Turning a ball screw's nut lifts and lowers a robot's tool shaft. A belt drives that nut through this part. Datum: the nut's lower end face, z up.

- Nut: 40 mm across, running upward from z 0, with four M5 threads on a 31 mm circle in its lower end. The 20 mm shaft passes through.
- Belt: 3GT, 9 mm wide, from z 3 to 12, driven by a flanged 36-tooth pulley; the nut turns at two thirds of the motor's speed.
- Still housing round the belt: 57 mm bore up to z 14; the nut's still bearing begins at z 15.
- Below, a separate pulley 68 mm across has its rim at z -1, with a recess 50 mm wide and 9 mm deep.
- Peak torque 1.44 N m, both ways.
- 500 are needed a year.

The belt runs above the nut's end face, beside its body, while the screws enter from below. That makes the part a cup: a 3 mm web under the nut and a toothed rim round it.

Two thirds of the motor's speed means 54 teeth, 50.8 mm over the tips. With the belt on it the pulley still turns inside the 57 mm housing. The 40 mm bore fits the nut along the cup's whole depth and centres it, leaving 4.3 mm of rim under the grooves.

The toothing, 11 mm wide, starts at z 2. Below it the cup narrows to a 46 mm neck, which dips 2 mm into the neighbour's 50 mm recess without touching. That keeps the two drives close together.

Four screws see only 1.44 / (0.0155 × 4) = 23 N each. Toothed 6061 bar is turned and drilled; the motor pulley's flanges guide the belt.

CAD program (CadQuery, mm):

```python
"""Lift pulley. A cup that centres on the screw nut's end.

Here z = 0 is the toothing's lower edge, 2 mm above the nut's lower end face.
"""

import math
import cadquery as cq

CLEAR = {3: 3.4, 4: 4.5, 5: 5.5, 6: 6.6, 8: 9}
LEAD_IN = 0.5

SCREW_NUT = dict(d=40, length=48, face_z=272, flange_z=308, circle=31, screws=4, turn=45)
BELT_PITCH = 3
CORD_HEIGHT = 0.38
GROOVE_DEPTH, GROOVE_ROOT_R, GROOVE_FLANK_R, GROOVE_OFFSET, GROOVE_TIP_R = 1.14, 0.85, 1.52, 0.61, 0.25
LIFT_TEETH = (36, 54)
UPPER_Z = 274
UPPER_W = 11
WEB = 3
PULLEY_BORE = 21
PULLEY_NECK_D = 46
LIFT_WEB_Z = SCREW_NUT["face_z"] - WEB


def pulley_d(teeth):
    """Over the tips, which lie under the belt's cords."""
    return round(teeth * BELT_PITCH / math.pi - 2 * CORD_HEIGHT, 2)


def toothed_outline(teeth):
    """Round 3GT grooves: a root arc between two flank arcs, and rounded tips."""
    tip = pulley_d(teeth) / 2
    root, flank = cq.Vector(tip - GROOVE_DEPTH + GROOVE_ROOT_R, 0), cq.Vector(tip, -GROOVE_OFFSET)
    apart, radius = GROOVE_FLANK_R + GROOVE_TIP_R, tip - GROOVE_TIP_R
    turn = math.acos((flank.Length**2 + radius**2 - apart**2) / (2 * flank.Length * radius))
    angle = math.atan2(flank.y, flank.x) + turn
    outward = cq.Vector(math.cos(angle), math.sin(angle))
    blend, crest = outward * radius, outward * tip
    joint = root + (root - flank).normalized() * GROOVE_ROOT_R
    mouth = flank + (blend - flank).normalized() * GROOVE_FLANK_R

    def place(x, y, k):
        t = 2 * math.pi * k / teeth
        return (x * math.cos(t) - y * math.sin(t), x * math.sin(t) + y * math.cos(t))

    outline = cq.Workplane("XY").moveTo(crest.x, -crest.y)
    for k in range(teeth):
        outline = (
            outline.radiusArc(place(mouth.x, -mouth.y, k), -GROOVE_TIP_R)
            .radiusArc(place(joint.x, -joint.y, k), GROOVE_FLANK_R)
            .threePointArc(place(tip - GROOVE_DEPTH, 0, k), place(joint.x, joint.y, k))
            .radiusArc(place(mouth.x, mouth.y, k), GROOVE_FLANK_R)
            .radiusArc(place(crest.x, crest.y, k), -GROOVE_TIP_R)
            .radiusArc(place(crest.x, -crest.y, k + 1), -tip)
        )
    return outline.close()


low = LIFT_WEB_Z - UPPER_Z
neck = cq.Workplane("XY", origin=(0, 0, low)).circle(PULLEY_NECK_D / 2).extrude(-low)

pulley = (
    toothed_outline(LIFT_TEETH[1])
    .extrude(UPPER_W)
    .union(neck)
    # seat for the nut, with a lead-in
    .faces(">Z")
    .workplane(origin=(0, 0, 0))
    .hole(SCREW_NUT["d"], UPPER_W - low - WEB)
    .faces(">Z")
    .edges()
    .filter(lambda e: abs(e.radius() - SCREW_NUT["d"] / 2) < 1e-3)
    .chamfer(LEAD_IN)
    # bore and screw holes in the web
    .faces("<Z")
    .workplane(origin=(0, 0, 0))
    .hole(PULLEY_BORE)
    .faces("<Z")
    .workplane(origin=(0, 0, 0))
    .polarArray(SCREW_NUT["circle"] / 2, SCREW_NUT["turn"], 360, SCREW_NUT["screws"])
    .hole(CLEAR[5])
)

result = pulley
```
